This plate carries the arm's turntable on the front of the frame. Datum: the turntable's axis; x forward, y left.

**Below:** 20 mm tubes across at x = ±95 and along at y = ±265, with M5 bolt places at (−95; ±22, ±115, ±240), (95; ±115, ±240) and (−70, −5, 70; ±265).

**Turntable:** bearing 120 mm outside, on top, eight M5 on 105 mm, first at 22.5°. Its inner ring, 85 mm, turns free. A sensor with M8 × 1 thread stands at (−66.5, 27.6).

**Hung underneath:** a gear motor at (0, −126), 32 mm pilot, four M5 on 44 mm; a brake resistor case at (0, 150), four M4 on 112 × 44 mm, which sheds 100 W into the plate.

The arm tips the bearing with 112 N m in any direction. The frame also pushes 2.1 kN along x into the rear bolts. Two a year.

Bearing, motor and resistor all want one flat, stiff face that also conducts heat: a 6061-T6 plate, 4.76 mm thick, 210 × 550 mm, cut by laser.

The arm to one side is the worst case. If the side tubes alone held it, 112 / 0.53 = 211 N at 205 mm from the bearing's edge would give 43 N m over the 210 mm width, 55 MPa. The cross tubes help, so the plate is safe.

All 16 frame bolts are used. The pair at y = ±22 takes the push near the middle straight into the plate.

The central hole is 92 mm, 3.5 mm clear of the turning ring all round. The motor's pilot gets 32.3 mm. The sensor's hole is tapped, and the resistor's four are countersunk to keep the top flush. There is also a slot of 42 × 12 mm near the right side.

CAD program (FreeCAD, mm):

```python
"""Deck. x counts from the frame's middle, so the turntable's axis stands at x = 275, y = 0; the underside is z = 0."""

import math
import FreeCAD as App
import Part
from FreeCAD import Vector


def cos(angle):
    return math.cos(math.radians(angle))


def sin(angle):
    return math.sin(math.radians(angle))


def polar(length, angle, start=(0, 0)):
    return (start[0] + length * cos(angle), start[1] + length * sin(angle))


def ring_of(diameter, count, first=0, center=(0, 0)):
    return [polar(diameter / 2, first + 360 * k / count, center) for k in range(count)]


def pitch_radius(gear):
    module, teeth = gear
    return module * teeth / 2


PLATE = 4.76
CLEAR = {3: 3.4, 4: 4.5, 5: 5.5, 6: 6.4, 8: 8.4}
SUNK_HEAD = 2.24  # ISO 10642, times the thread
FRAME_L = 760
FRAME_W = 550
TUBE = 20
RAIL_Y, END_X = (FRAME_W - TUBE) / 2, (FRAME_L - TUBE) / 2
DECK_BEAM_X = 180
BEAM_HOLES = (-240, -115, 115, 240)
DECK_BEAM_HOLES = (*BEAM_HOLES, -22, 22)  # two more bolts pass the frame's force along x straight into the deck near its middle
DECK_BOLTS_X = (205, 270, 345)
DECK_SLOT, DECK_SLOT_AT = (42, 12), (275, -215)
MOTOR_PILOT = 32
DECK_BOLTS = [*((DECK_BEAM_X, y) for y in DECK_BEAM_HOLES), *((END_X, y) for y in BEAM_HOLES), *((x, y) for y in (-RAIL_Y, RAIL_Y) for x in DECK_BOLTS_X)]
TURRET_X = 275
TURRET_AT = (TURRET_X, 0)
SLEW_TRACK = 85
SLEW_OUTER_SCREWS = ring_of(105, 8, 22.5, TURRET_AT)
SLEW_GEAR, SLEW_PINION = (2, 90), (2, 36)  # module, teeth
SLEW_MOTOR_AT = (TURRET_X, -pitch_radius(SLEW_GEAR) - pitch_radius(SLEW_PINION))
MOTOR_SCREWS = ring_of(44, 4, 45, SLEW_MOTOR_AT)
HOME_AT = polar(72, 157.5, TURRET_AT)  # Hall sensor
CHOPPER_AT = (TURRET_X, 150)
CHOPPER_SCREWS = [(x, y) for x in (-56, 56) for y in (-22, 22)]


def holes(points, diameter):
    return [Part.makeCylinder(diameter / 2, PLATE + 2, Vector(x, y, -1)) for x, y in points]


def countersinks(points, thread):
    head = SUNK_HEAD * thread / 2
    depth = head - CLEAR[thread] / 2
    return [Part.makeCone(CLEAR[thread] / 2, head, depth, Vector(x, y, PLATE - depth)) for x, y in points]


def slot(length, width, center):
    x, y = center
    r = width / 2
    h = length / 2 - r
    z = -1
    wire = Part.Wire([
        Part.LineSegment(Vector(x - h, y - r, z), Vector(x + h, y - r, z)).toShape(),
        Part.Arc(Vector(x + h, y - r, z), Vector(x + h + r, y, z), Vector(x + h, y + r, z)).toShape(),
        Part.LineSegment(Vector(x + h, y + r, z), Vector(x - h, y + r, z)).toShape(),
        Part.Arc(Vector(x - h, y + r, z), Vector(x - h - r, y, z), Vector(x - h, y - r, z)).toShape(),
    ])
    return Part.Face(wire).extrude(Vector(0, 0, PLATE + 2))


DECK_CHOPPER_SCREWS = [(CHOPPER_AT[0] + x, CHOPPER_AT[1] + y) for x, y in CHOPPER_SCREWS]

rear = DECK_BEAM_X - TUBE / 2
deck = Part.makeBox(FRAME_L / 2 - rear, FRAME_W, PLATE, Vector(rear, -FRAME_W / 2, 0))
corners = [e for e in deck.Edges if e.BoundBox.ZLength > PLATE / 2]
deck = deck.makeFillet(4, corners)

deck = deck.cut([
    slot(*DECK_SLOT, DECK_SLOT_AT),
    *holes(DECK_BOLTS, CLEAR[5]),
    *holes(DECK_CHOPPER_SCREWS, CLEAR[4]),
    *holes([TURRET_AT], SLEW_TRACK + 7),
    *holes(SLEW_OUTER_SCREWS, CLEAR[5]),
    *holes([HOME_AT], 8),  # tapped
    *holes([SLEW_MOTOR_AT], MOTOR_PILOT + 0.3),
    *holes(MOTOR_SCREWS, CLEAR[5]),
])
deck = deck.cut(countersinks(DECK_CHOPPER_SCREWS, 4))

result = deck.removeSplitter()
Part.show(result)
```
